A swinging cradle needs a journal at its free end that also holds the rotary servo motor. x runs outward from the cradle's end face; (y, z) count back and up from the tilt axis, table level.

- Cradle face: y -105 to 82, z -85 to 31, lower front corner cut 23 x 23. M8 threads (-92, 20), (46, 10), (70, -45), (-40, -74), (50, -74); 8 mm dowels (-74, 21), (70, -68). A 77.5 mm gear at (-60, -25) stands out to x 10.8, in oil. Brake air (0, -46) and breather (28, 24) pass through.
- Motor: 70 square, corners cut 7, turned 22.5 degrees; face x 27, centre (-11.5, -4.9), spigot 60, M5 on 75.
- Bearing: bore 130, x 37.2 to 52.2, clamp ring with eight M4 on 122. Lip seal 140, x 20.5 to 32.5.
- Bracket: ring from x 17.5; foot outside radius 126.

The bearing takes 2.7 kN. Flood coolant; 300 a year.

Flange, journal and motor seat in one piece keep the motor true to the gear in the cradle. It is sand cast in GJL-300, which forms the hollow and the uneven flange cheaply at 300 a year, then machined.

The motor sets the hollow. Its furthest corner lies 55.2 mm from the tilt axis, so I bore 114 mm and keep 1.8 mm free. That leaves an 8 mm wall under the bearing. It is ample: even with the full 17.7 mm lever from bearing to motor face, 2,700 x 17.7 / 88,000 = 0.5 MPa.

The flange is 16 mm thick and passes the bracket with 1.5 mm to spare. A recess of 80 x 12 mm covers the gear and leaves 4 mm of iron outside it.

The bearing seat is 14.8 mm long for a 15 mm ring, so the clamp presses on the ring, not the journal. The 140 mm boss is ground for the seal lip.

The part in build123d (millimetres):

```python
"""Trunnion. The cradle's end face, x 0 in the brief, lies at x 88 here; y and z are the same."""

from collections import namedtuple
from types import SimpleNamespace
from build123d import *

X = Vector(1, 0, 0)
Y = Vector(0, 1, 0)
FLIP = Rot(180, 0, 0)
ABOVE, BELOW = (Align.CENTER, Align.CENTER, Align.MIN), (Align.CENTER, Align.CENTER, Align.MAX)
PITCH = {3: 0.5, 4: 0.7, 5: 0.8, 6: 1, 8: 1.25, 10: 1.5, 12: 1.75}
CLEAR = {3: 3.4, 4: 4.5, 5: 5.5, 6: 6.6, 8: 9, 10: 11, 12: 13.5}
G18, G14, G12, G34 = 9.728, 13.157, 20.955, 26.441  # pipe threads G1/8, G1/4, G1/2, G3/4
PITCH |= {G18: 0.907, G14: 1.337, G12: 1.814, G34: 1.814}
LEAD_IN = 1
PORT_SEAT = (8, 1.2)
CRADLE_RIGHT = 88
CRADLE_TOP = 31
CRADLE_FRONT = -105
CRADLE_BACK = 82
CRADLE_BOTTOM = -85
CRADLE_BEVEL = 23
PLATE_T, BOSS_R, BOSS_LEAD, JOURNAL_END, HOLLOW_R = 16, 70, 2, 140, 57  # trunnion
SUPPORT, SUPPORT_SEAT = (130, 160, 15), 14.8  # crossed roller bearing; its inner ring is nipped and its outer ring floats
MODULE = 2.5
WORM_D = 30
WHEEL_W = 18
GEAR_MODULE = 1.25
GEAR_TEETH = 60
GEAR_ROOM = 80
SHELF = 32
NOSE_T = 16
FLOOR = -60
SPRINGS = 12
Holes = namedtuple("Holes", "kind places d depth pitch", defaults=[0])


def level(z):
    return Pos(0, 0, z)


def turn(angle):
    return Rot(0, 0, angle)


def ring(on, circle, count, start=0):
    return [on * turn(start + 360 * k / count) * Pos(circle / 2, 0) for k in range(count)]


def facing(way, *points):
    return [Plane(p, z_dir=way).location for p in points]


def lifted(places, by, flip=False):
    return [p * level(by) * (FLIP if flip else Pos()) for p in places]


def drilled(places, d, depth):
    return Holes("drill", places, d, depth)


def reamed(places, d, depth):
    return Holes("ream", places, d, depth)


def bored(places, d, depth):
    return Holes("bore", places, d, depth)


def tapped(places, d, depth, pitch=None):
    return Holes("tap", places, d, depth, pitch or PITCH[d])


def tap_drill(h):
    """Diameter and depth of the hole under a thread."""
    return round((h.d - h.pitch) * 20) / 20, h.depth + 2 * h.pitch


def cut(holes):
    for h in holes:
        with Locations(h.places):
            Cylinder(h.d / 2, h.depth, align=BELOW, mode=Mode.SUBTRACT)
            if h.kind == "tap":
                core, depth = tap_drill(h)
                Cylinder(core / 2, depth, align=BELOW, mode=Mode.SUBTRACT)
            if h.kind == "chamfer":
                Cone(h.d / 2, h.d / 2 + h.depth, h.depth, align=BELOW, mode=Mode.SUBTRACT)
        if h.kind == "gallery":
            with Locations(lifted(h.places, -h.depth, flip=True)):
                Cone(h.d / 2, 0, 0.3 * h.d, align=ABOVE, mode=Mode.SUBTRACT)


def turned(*points):
    """Revolves the outline (r, z) about z; a third number chamfers that corner."""
    with BuildSketch() as outline:
        Polygon([p[:2] for p in points])
        for r, z, size in (p for p in points if len(p) == 3):
            chamfer(outline.vertices().sort_by_distance((r, z, 0))[0], size)
    revolve(Plane.XZ * outline.sketch, Axis.Z)


def drive(**sizes):
    """One axis: its sizes, and the places that follow from them."""
    a = SimpleNamespace(**sizes)
    a.top = SHELF + a.bearing[2] + NOSE_T
    a.end = FLOOR - a.cover_t
    a.worm = Plane((0, -(MODULE * a.teeth + WORM_D) / 2, 0), x_dir=Y, z_dir=X).location
    a.thrust = a.worm * level(a.shoulder) * (FLIP if a.shoulder < 0 else Pos())
    a.motor_axis = a.worm * turn(a.motor_angle) * Pos(GEAR_MODULE * (GEAR_TEETH + a.pinion) / 2, 0)
    a.motor = a.motor_axis * level(a.motor_at)
    a.worm_phase = turn(-a.pose * a.teeth)
    a.pinion_phase = turn(180 + (180 + (a.motor_angle + a.pose * a.teeth) * GEAR_TEETH) / a.pinion)
    a.outer_screws = ring(level(SHELF), a.outer_pcd, a.bolts, a.bolt_start)
    a.inner_screws = ring(level(a.top), a.inner_pcd, a.bolts, a.bolt_start)
    a.wheel_screws = ring(Pos(), a.wheel_pcd, a.bolts)
    a.wheel_pins = ring(level(WHEEL_W / 2), a.wheel_pcd, 2, 180 / a.bolts)
    a.retainer_screws = ring(Pos(), a.retainer - 10, 6, 15)
    a.cover_screws = ring(FLIP, a.cover_pcd, 8, 22.5)
    a.motor_screws = ring(a.motor, a.motor_pcd, 4, 45)
    a.plate_screws = ring(Pos(), a.barrel - 13, 4, a.plate_start)
    a.springs = [place for angle in (35, 45, 55) for place in ring(Pos(), a.barrel - 13, SPRINGS // 3, a.plate_start + angle)]
    return a


ROTARY = drive(teeth=36, pinion=24, pose=0, bearing=(55, 120, 15), race=85, inner_pcd=65, outer_pcd=105, bolts=8, bolt_start=22.5, nose=90, land=79, spigot=50,
               face=56, retainer=140, tail=35, bore=25, tail_seal=(35, 47, 7), wheel_pcd=45, throat=97, barrel=136, piston=124, hub=56, plate_start=0,
               cover=160, cover_t=11, cover_pcd=147, shoulder=36.5, needle_at=-54, gear_at=80,
               motor_angle=22.5, motor_at=115, motor_w=70, motor_l=180, motor_flange=7.5, motor_pcd=75, motor_m=5, motor_spigot=60, shaft=14, shaft_l=30, keyway=2.3)
IN_CRADLE = level(CRADLE_TOP - ROTARY.face)


def across(x):
    """The place on the tilt axis at x, in the cradle."""
    return Plane.YZ.offset(x).location


ROTARY_BREATHER = facing(X, (CRADLE_RIGHT, 28, 24))
TRUNNION_SCREWS = facing(X, *[(CRADLE_RIGHT, y, z) for y, z in ((-92, 20), (46, 10), (70, -45), (-40, -74), (50, -74))])
TRUNNION_DOWELS = facing(X, (CRADLE_RIGHT, -74, 21), (CRADLE_RIGHT, 70, -68))
ROTARY_AIR = facing(X, (CRADLE_RIGHT, 0, -46))
INNER_CLAMP_SCREWS = ring(Pos(), 122, 8)


def cradle_outline():
    with BuildSketch() as outline:
        Polygon((CRADLE_FRONT, CRADLE_TOP), (CRADLE_FRONT, CRADLE_BOTTOM + CRADLE_BEVEL), (CRADLE_FRONT + CRADLE_BEVEL, CRADLE_BOTTOM), (CRADLE_BACK, CRADLE_BOTTOM), (CRADLE_BACK, CRADLE_TOP))
        chamfer(outline.vertices().group_by(Axis.Y)[-1], LEAD_IN)
    return outline.sketch


TRUNNION_SEATS = bored(lifted(TRUNNION_SCREWS, ROTARY.motor_at - CRADLE_RIGHT), 14, 20)
MOTOR_SEAL_SEAT = bored([IN_CRADLE * ROTARY.motor], ROTARY.motor_spigot + 4, PORT_SEAT[1])
TRUNNION_HOLES = [bored([across(JOURNAL_END)], 2 * HOLLOW_R, JOURNAL_END - ROTARY.motor_at), bored([IN_CRADLE * ROTARY.worm * level(CRADLE_RIGHT) * FLIP], GEAR_ROOM, 12),
                  bored([IN_CRADLE * ROTARY.motor_axis * level(CRADLE_RIGHT) * FLIP], ROTARY.motor_spigot, ROTARY.motor_at - CRADLE_RIGHT),
                  drilled(lifted(TRUNNION_SCREWS, 0, flip=True), CLEAR[8], ROTARY.motor_at - CRADLE_RIGHT), reamed(lifted(TRUNNION_DOWELS, 0, flip=True), 8, 12.5),
                  drilled(lifted(ROTARY_AIR + ROTARY_BREATHER, 0, flip=True), 3, ROTARY.motor_at - CRADLE_RIGHT), tapped(lifted(ROTARY_BREATHER, ROTARY.motor_at - CRADLE_RIGHT), G18, 9),
                  TRUNNION_SEATS, MOTOR_SEAL_SEAT, tapped(lifted(ROTARY_AIR, ROTARY.motor_at - CRADLE_RIGHT), 5, 6),
                  tapped(IN_CRADLE * ROTARY.motor_screws, 5, 10), tapped(across(JOURNAL_END) * INNER_CLAMP_SCREWS, 4, 13)]

seat, shoulder = SUPPORT[0] / 2, JOURNAL_END - SUPPORT_SEAT
with BuildPart() as journal:
    turned((0, CRADLE_RIGHT), (BOSS_R, CRADLE_RIGHT), (BOSS_R, shoulder, BOSS_LEAD), (seat, shoulder), (seat, JOURNAL_END, LEAD_IN), (0, JOURNAL_END))
with BuildPart() as trunnion:
    with BuildSketch(Plane.YZ.offset(CRADLE_RIGHT)) as plate:
        add(cradle_outline())
        Circle(BOSS_R)
        fillet([v for v in plate.vertices() if abs(v.Y - CRADLE_TOP) < 0.1 and abs(v.X) < BOSS_R], 6.5)  # the cutter's radius
    extrude(amount=PLATE_T)
    add(Plane.YZ * journal.part)
    cut(TRUNNION_HOLES)

result = trunnion.part
```
